A breaker's closing spring is wound up through this shaft, which then drives the cam that closes the contacts. Positions count forward from the rear plate's inner face.

- Bearings: a plain bush of 20 mm bore, from -8 to 7 mm, and a one-way ball bearing of 20 mm bore with a plain inner ring, from 83 to 97 mm.
- Between them, cam and latch with hexagonal bores of 22.15 mm, a flat in line with the squares', and spacers.
- Drive disc, 12 mm thick, with a 16 mm square bore, from -25.8 mm. Behind it a gear and sprocket turn freely on a 15 mm bush, back to -47 mm.
- Spring crank, 10 mm thick, with a 16 mm square bore, from 98.5 mm. The spring pushes on it with up to 1,415 N, at 134 mm.
- Torque up to 1,120 N x 26.2 mm = 29 N m.
- 10,000 operations; 1,200 a year.

Everything that turns with this shaft has to keep its angle to the cam. I start from 22 mm hexagon bar in 42CrMo4 and leave the hexagon standing from 8 to 81.7 mm, for cam and latch. Its two ends are the shoulders that locate the shaft, through 1 mm shims.

Disc and crank sit on 16 mm squares milled on the 20 mm round. The squares' corners stay inside that round, so the bearing passes over the front one.

The front journal is 20.02 mm, because the one-way bearing's plain ring holds by its press fit alone. The bush runs on 19.96 mm and the gear on 14.96 mm, with a clip groove behind the sprocket.

The spring overhangs the crank's seat by 35.5 mm: 1,415 N x 35.5 mm = 50 N m. On the square's 490 mm³ or so, less its screw hole and rounded corners, that is 102 N/mm², repeated at every charge.

The front end stops 0.3 mm short of the crank's face, so an M8 screw and washer draw the crank against its shoulder.

The part in CadQuery (millimetres):

```python
"""Cam shaft."""

import math

import cadquery as cq

EYE_T = 12
HEX, JOURNAL, SQUARE = 22, 20, 16
RUN = 0.04
PLATE_T = 5
PLATE_GAP = 90
PILLAR_THREAD = 20
FACE = PLATE_GAP + PLATE_T
GEAR_WIDE = 10
GEAR_HUB = 6
GEAR_DEPTH = -26
GEAR_BORE = 15
SPROCKET_T = 5
CHAIN_DEPTH = GEAR_DEPTH - GEAR_WIDE - GEAR_HUB - SPROCKET_T / 2
BUSH_FLANGE = 3
BUSH_IN = 7
BACKSTOP_W = 14
BACKSTOP_JOURNAL = JOURNAL + 0.02
BACKSTOP_DEPTH = PLATE_GAP - BUSH_IN
DISC_SEAT, CRANK_SEAT = GEAR_DEPTH + 0.2 + EYE_T, FACE + BUSH_FLANGE + 0.5  # the shoulders against which disc and crank sit
SHIM = 1
STACK_START, STACK_END = BUSH_IN + SHIM, PLATE_GAP - BUSH_IN - SHIM - 0.3  # of the cam shaft's hexagon
HUB_T = 10


def shaft(start, *steps):
    """A stepped round from z = start; each step is (diameter, the z at which it ends)."""
    points, z = [(0, start)], start
    for d, end in steps:
        points += [(d / 2, z), (d / 2, end)]
        z = end
    points.append((0, z))
    return cq.Workplane("XZ").polyline(points).close().revolve(360, (0, 0, 0), (0, 1, 0))


def square(start, end):
    """The waste around a square on the shaft, from z = start to end."""
    return (
        cq.Workplane("XY", origin=(0, 0, start))
        .rect(40, 40)
        .rect(SQUARE, SQUARE)
        .extrude(end - start)
    )


back, end = CHAIN_DEPTH - SPROCKET_T / 2 - 0.2, CRANK_SEAT + HUB_T - 0.3

corner = HEX / math.sqrt(3)
hexagon = (
    cq.Workplane("XY", origin=(0, 0, STACK_START))
    .polyline([
        (HEX / 2, -corner / 2),
        (HEX / 2, corner / 2),
        (0, corner),
        (-HEX / 2, corner / 2),
        (-HEX / 2, -corner / 2),
        (0, -corner),
    ])
    .close()
    .extrude(STACK_END - STACK_START)
)

result = (
    shaft(
        back - 4,
        (GEAR_BORE - RUN, back - 1.35),
        (12, back),
        (GEAR_BORE - RUN, GEAR_DEPTH + 0.2),
        (JOURNAL - RUN, STACK_END),
        (BACKSTOP_JOURNAL, BACKSTOP_DEPTH + BACKSTOP_W),
        (JOURNAL - RUN, end),
    )
    .faces("<Z or >Z")
    .edges()
    .chamfer(0.5)
    .union(hexagon)
    .cut(square(GEAR_DEPTH, DISC_SEAT))
    .cut(square(CRANK_SEAT, end + 1))
    .cut(cq.Workplane("XY", origin=(0, 0, end)).circle(8 / 2).extrude(-PILLAR_THREAD))
)
```
